Where a handle foot is screwed to the 1.2 mm front plate of a fan tray, something must keep the M4 screw's head from dishing the sheet. The screw comes from behind through a 4.5 mm hole and pulls with up to 125 N. Taking that hole as datum, the front plate folds back into a stiff lip whose bend starts 6 mm away on one side. Vents begin 10.7 mm away on the opposite side, and 11 mm away along the lip. A neighbouring flange crosses above, close to the lip, with a notch 23 mm wide, centred on the hole, that leaves 3.6 mm of height. At one foot a second flange, 9.7 mm away along the lip, leaves only 2.5 mm. Each tray has four such feet, so the yearly need is 16,000.

The stiff lip is the place to send the load, so the plate reaches as near to it as the bend allows. Its long edge lies 5.5 mm from the hole, 0.5 mm short of the bend, and runs parallel to the lip.

The plate measures 20 × 16 mm. It spreads the pull from an 8 mm screw head over most of the blank sheet without covering a vent, and passes the notch with 1.5 mm free at each end.

At 2 mm it is (2 / 1.2)³ = 4.6 times as stiff in bending as the sheet beneath, and it still passes under the lower of the two flanges with 0.5 mm to spare.

DC01 steel is pierced and blanked in one stroke of a compound die, which 16,000 pieces justify, then tumbled and zinc plated. The corners have a 2 mm radius. The 4.5 mm hole matches the one in the front plate.

The part in CadQuery (millimetres):

```python
"""Backing plate."""

import cadquery as cq

M4_CLEAR = 4.5
BACKING, BACKING_T, BACKING_R = (20, 16), 2, 2  # spreads the pull of a foot; its long edge lies along the lip
BACKING_EDGE = 5.5

result = (
    cq.Workplane("XY")
    .center(0, BACKING_EDGE - BACKING[1] / 2)
    .rect(*BACKING)
    .extrude(BACKING_T)
    .edges("|Z")
    .fillet(BACKING_R)
    .cut(cq.Workplane("XY").circle(M4_CLEAR / 2).extrude(BACKING_T))
)
```
